Workpiece trays on a mobile robot's deck must come back to the same place, within 1 mm at their locating holes, each time they are set down by hand. A tray stands on its own feet, with its 3 mm floor 15 mm above the deck and two 10.5 mm holes in it, 50 mm apart; one of these pieces enters each hole, so 400 are needed a year. It stands on a 12 mm deck plate over a 6.6 mm through hole that is open from below, and takes up to 110 N sideways when the vehicle brakes, indoors and dry.

A peg with a broad foot does this, turned from 6061 bar in one simple shape and anodised against wear.

The foot is 32 mm across and 14 mm high, so it ends 1 mm under the tray's floor and never lifts the tray off its feet. Above it a 10 mm nose runs from 14 to 18 mm, through the full thickness of the floor. A cone then narrows to 5 mm at 22 mm, to find the hole by hand.

An M6 thread, 13 mm deep, takes a screw from below, so nothing shows on top. At mid-floor, 110 N tips the peg with 110 × 16.5 = 1,815 N mm. Over the 15.5 mm from the axis to the foot's chamfered edge that is 117 N on the screw, far below its preload.

The screw's hole lets the peg shift 0.3 mm and the nose has 0.25 mm of play, together within 1 mm. The pair is tightened with a tray in place.

CAD program (FreeCAD, mm):

```python
"""Locator. A peg that locates a workpiece tray; the tray stands on the deck on feet of its own."""

import FreeCAD as App
import Part
from FreeCAD import Vector

LOCATOR_DEEP = 13


def outline(rows):
    """Radius and z round a turned section, from rows of diameter, z and an optional chamfer."""
    points, out = [Vector(row[0] / 2, 0, row[1]) for row in rows], []
    for k, (row, p) in enumerate(zip(rows, points)):
        beside = (points[k - 1], points[(k + 1) % len(points)])
        out += [p + (q - p).normalize() * row[2] for q in beside] if len(row) > 2 else [p]
    return out


def turned(rows):
    points = outline(rows)
    section = Part.Face(Part.makePolygon(points + [points[0]]))
    return section.revolve(Vector(0, 0, 0), Vector(0, 0, 1), 360)


def locator_rows():
    return [(0, 0), (32, 0, 0.5), (32, 14, 2), (10, 14), (10, 18), (5, 22), (0, 22)]


piece = turned(locator_rows())
piece = piece.cut(Part.makeCylinder(6 / 2, LOCATOR_DEEP))

result = piece
Part.show(result)
```
